Design the driven belt pulley for the base joint of a robot arm. It fixes to the end of a hollow reducer shaft, 42 mm outside and 29 mm inside, with six M3 threads 8 mm deep on a 35.5 mm circle. The belt is HTD 5M, 9 mm wide, and its middle runs 20.5 mm beyond the shaft's end. Between them, from 0.5 mm beyond the shaft's end, lies an 8 mm deck with a 47 mm hole, and screw heads stand 5 mm proud of the deck on a 66 mm circle. Round the shaft, a 47 mm recess in the reducer's output reaches 2 mm back from the shaft's end. The motor's pulley has 24 teeth and a rim on the side away from the reducer; the step down is 4 to 3. A 27 mm cable tube passes through the middle. Peak torque is 3.3 N m, the reducer's losses included. Our hobs cut only involute teeth, and 1,000 pulleys are needed a year.

With 24 teeth on the motor, a ratio of 4 to 3 gives 32 teeth. At 3.3 N m the belt pulls with about 3.3 / 0.0255 = 129 N, so 6061 aluminium is strong enough; hard anodising protects the teeth from wear.

The body is turned. A hub 45 mm in diameter passes through the 47 mm hole in the deck and ends in a 1.5 mm deep recess that fits over the 42 mm shaft and centres the pulley. The 29 mm bore continues the shaft's and leaves 1 mm round the cable tube.

Six long M3 screws run through hub and toothed part from the open end, where a key can reach them. The shaft has no keyway, so they clamp the pulley and friction carries the torque.

Only the side toward the reducer has a rim. The motor's pulley guards the other, so the belt is kept on from both sides and still slips on easily. The belt grooves are profile milled, since a hob for involutes cannot cut them.

CAD program (FreeCAD, mm):

```python
"""J1 pulley."""

import math
import FreeCAD as App
import Part
from FreeCAD import Vector

CLEARANCE = {3: 3.4, 4: 4.5, 5: 5.5, 6: 6.6, 8: 9, 10: 11, 12: 14}  # ISO 273
LEAD_IN = 0.3

# The reducer's shaft
shaft, bore = 42, 29
circle, count, size = 35.5, 6, 3  # screws in the shaft's end, on the output side

# ISO 13050 H5M
pitch, width = 5, 9
cord = 0.57  # pitch line above the pulley's tips
gap = 3.2  # diameter of a groove's floor
depth = 2.16
tip = 0.48  # radius between flank and land
FLANK_FLARE = 6  # the grooves are profile milled, as the shop hobs only involutes
PULLEY_RIM = 1.5
teeth = 32
reach = 20.5  # belt from the shaft's end

AXIS = Vector(0, 0, 1)
half = (width + 1) / 2
tips = round(2 * (teeth * pitch / math.tau - cord), 2)


def turned(profile):
    points = [Vector(r, 0, z) for r, z in profile]
    return Part.Face(Part.makePolygon(points + points[:1])).revolve(Vector(), AXIS, 360)


def mirrored(point):
    return Vector(point.x, -point.y, 0)


def tooth_gap():
    """One groove about +x and the land that follows it, anticlockwise."""
    rim, floor = tips / 2, gap / 2
    flare = math.radians(FLANK_FLARE)
    centre = Vector(rim - depth + floor, 0, 0)
    along = Vector(math.cos(flare), math.sin(flare), 0)
    aside = Vector(-math.sin(flare), math.cos(flare), 0)
    flank = math.sqrt((rim - tip) ** 2 - (floor + tip + centre.dot(aside)) ** 2) - centre.dot(along)
    foot = centre + aside * floor
    top = foot + along * flank
    tip_centre = top + aside * tip
    land = tip_centre * (rim / tip_centre.Length)
    way = (land - tip_centre) + (top - tip_centre)
    middle = tip_centre + way * (tip / way.Length)

    step = math.tau / teeth
    land_middle = Vector(rim * math.cos(step / 2), rim * math.sin(step / 2), 0)
    next_angle = step - math.atan2(land.y, land.x)
    next_land = Vector(rim * math.cos(next_angle), rim * math.sin(next_angle), 0)
    return [
        Part.Arc(mirrored(land), mirrored(middle), mirrored(top)).toShape(),
        Part.LineSegment(mirrored(top), mirrored(foot)).toShape(),
        Part.Arc(mirrored(foot), Vector(centre.x - floor, 0, 0), foot).toShape(),
        Part.LineSegment(foot, top).toShape(),
        Part.Arc(top, middle, land).toShape(),
        Part.Arc(land, land_middle, next_land).toShape(),
    ]


# The belt runs on z = 0, with the rim and the hub below it
groove = tooth_gap()
outline = Part.Wire([edge.rotated(Vector(), AXIS, 360 * k / teeth) for k in range(teeth) for edge in groove])
toothed = Part.Face(outline).extrude(Vector(0, 0, 2 * half)).translated(Vector(0, 0, -half))

# Lead-in on the tips, at 45 degrees
top_radius = tips / 2 - LEAD_IN
toothed = toothed.common(Part.makeCone(top_radius + 2 * half, top_radius, 2 * half, Vector(0, 0, -half)))

bottom = -reach - 1.5
hub_radius, rim_radius = (shaft + 3) / 2, round(tips + 4) / 2
hub = turned([
    (0, bottom),
    (hub_radius - LEAD_IN, bottom),
    (hub_radius, bottom + LEAD_IN),
    (hub_radius, -half - PULLEY_RIM),
    (rim_radius - LEAD_IN, -half - PULLEY_RIM),
    (rim_radius, -half - PULLEY_RIM + LEAD_IN),
    (rim_radius, -half - LEAD_IN),
    (rim_radius - LEAD_IN, -half),
    (0, -half),
])

inside = turned([
    (0, bottom),
    (shaft / 2 + LEAD_IN, bottom),
    (shaft / 2, bottom + LEAD_IN),
    (shaft / 2, -reach),
    (bore / 2 + LEAD_IN, -reach),
    (bore / 2, -reach + LEAD_IN),
    (bore / 2, half - LEAD_IN),
    (bore / 2 + LEAD_IN, half),
    (0, half),
])

# Screw holes
screw_hole = Part.makeCylinder(CLEARANCE[size] / 2, reach + half + 0.5, Vector(circle / 2, 0, -reach - 0.5))
holes = [screw_hole.rotated(Vector(), AXIS, 360 * k / count) for k in range(count)]

pulley = hub.fuse(toothed).removeSplitter()
pulley = pulley.cut(inside)
for hole in holes:
    pulley = pulley.cut(hole)

result = pulley.removeSplitter()
Part.show(result)
```
